In a hydraulic reducing valve, this piece closes the cartridge cavity, retains a sleeve and carries the adjuster's bonnet. Depths run inward from the body's end face.
- Body: M30 x 1.5 port, 15° O-ring seat with 31.8 mm mouth, thread to 13.75 mm, then a 28.5 mm bore to 20.5 mm.
- Sleeve: 26.9 mm shoulder to be held at 17 mm depth; its 22 mm spigot reaches back to 7.5 mm. It pushes outward with 11.5 kN.
- Bonnet: M20 x 1.5 with O-ring, its hexagon seated 12 mm outside the face, its nose 11 mm long. It passes on 7 kN.
- An 18 mm pilot seat stands between bonnet nose and sleeve.
- Up to 1 L/min of pilot oil, at up to 40 bar, must get from inside to the 28.5 mm bore.
- A plug head beside it limits the radius to 21.8 mm.
- Mineral oil, -20 to 70 °C. Yearly need: 2,000.

Two threads on one axis and a wrenching hexagon suit turning from hexagon bar, in free-cutting steel, blackened. The hexagon is 35 mm across flats: it covers the 31.8 mm seat mouth by 1.6 mm a side, and its corners, at 20.2 mm radius, clear the plug head.

The inner end is a ring 17 mm long. After its edges are broken, 110 mm² bears on the sleeve: 11.5 kN gives 104 MPa. The 23 mm chamber leaves 0.5 mm round the sleeve's spigot for pilot oil, which leaves through two 2.5 mm cross holes. Outside them the piece is turned down to 27 mm, so oil can run round it in the 28.5 mm bore whichever way the holes face after tightening.

The M20 thread opens into the wider chamber and can be tapped right through. The M30 thread starts at a 27.7 mm neck that holds the O-ring.

The model, in FreeCAD:

```python
"""Housing."""

import math

import FreeCAD as App
import Part
from FreeCAD import Vector

PITCH = 1.5
NECK_L = 2.8
NECK_UNDER = 2.3
ISO_SEAT = (1.8, 2.4, 15)
BREAK = 0.3
CAVITY_THREAD = 30
LAND_D = 27
HOUSING_AF = 35
HOUSING_HEX = 12
HOUSING_THREAD_L, HOUSING_L, BONNET_THREAD, CHAMBER_D = 11, 17, 20, 23
VENT_D, VENT_AT, VENTS = 2.5, 14, 2  # pilot oil leaves here


def neck(thread):
    return thread - NECK_UNDER, 0, NECK_L


def crown(af, z):
    """The 30 degree chamfer of a hexagon whose free end is at z."""
    return [(af - 1, z), (1.2 * af, z + (0.2 * af + 1) / 2 * math.tan(math.radians(30)))]


def boss(thread, core, seat=ISO_SEAT, z=0):
    """The tapered seat of an O-ring port, and the 45 degree cone down to the thread's core."""
    over, depth, angle = seat
    foot = thread + over - 2 * depth * math.tan(math.radians(angle))
    return [(thread + over, z), (foot, z + depth), (core, z + depth + (foot - core) / 2)]


BONNET_BOSS = boss(BONNET_THREAD, BONNET_THREAD - PITCH, z=-HOUSING_HEX)
HOUSING_OUTSIDE = [(CAVITY_THREAD, 0), (CAVITY_THREAD, HOUSING_THREAD_L - 1), (CAVITY_THREAD - 2, HOUSING_THREAD_L),
                   (LAND_D, HOUSING_THREAD_L), (LAND_D, HOUSING_L - BREAK), (LAND_D - 2 * BREAK, HOUSING_L)]
HOUSING_CHAMBER = [(CHAMBER_D + 2 * BREAK, HOUSING_L), (CHAMBER_D, HOUSING_L - BREAK), (CHAMBER_D, 0)]


def turn(outline):
    """Revolves a half section, closed to the axis."""
    points = [Vector(0, 0, outline[0][1]), *[Vector(d / 2, 0, z) for d, z in outline], Vector(0, 0, outline[-1][1])]
    half = Part.Face(Part.makePolygon(points + points[:1]))
    return half.revolve(Vector(0, 0, 0), Vector(0, 0, 1), 360)


def hole(d, start, end):
    return Part.makeCylinder(d / 2, end - start, Vector(0, 0, start))


def groove(root, start, end):
    ring = Part.makeCylinder(root, end - start, Vector(0, 0, start))
    return ring.cut(Part.makeCylinder(root / 2, end - start, Vector(0, 0, start)))


def hexagon(af, start, end):
    """Hexagon bar, crowned at its start."""
    radius = af / 2 / math.cos(math.radians(30))
    corners = [Vector(radius * math.cos(math.radians(a)), radius * math.sin(math.radians(a)), start)
               for a in range(0, 360, 60)]
    section = Part.Face(Part.makePolygon(corners + corners[:1]))
    bar = section.extrude(Vector(0, 0, end - start))
    return bar.common(turn([*crown(af, start), (1.2 * af, end)]))


def cross_holes(d, z, count):
    angles = [2 * math.pi * i / count for i in range(count)]
    return [Part.makeCylinder(d / 2, LAND_D, Vector(0, 0, z), Vector(math.cos(a), math.sin(a), 0)) for a in angles]


housing = hexagon(HOUSING_AF, -HOUSING_HEX, 0)
housing = housing.fuse(turn(HOUSING_OUTSIDE))
housing = housing.cut(groove(*neck(CAVITY_THREAD)))
housing = housing.cut(turn(BONNET_BOSS))
housing = housing.cut(hole(BONNET_THREAD, -HOUSING_HEX, 0))
housing = housing.cut(turn(HOUSING_CHAMBER))
for vent in cross_holes(VENT_D, VENT_AT, VENTS):
    housing = housing.cut(vent)

result = housing.removeSplitter()
Part.show(result)
```
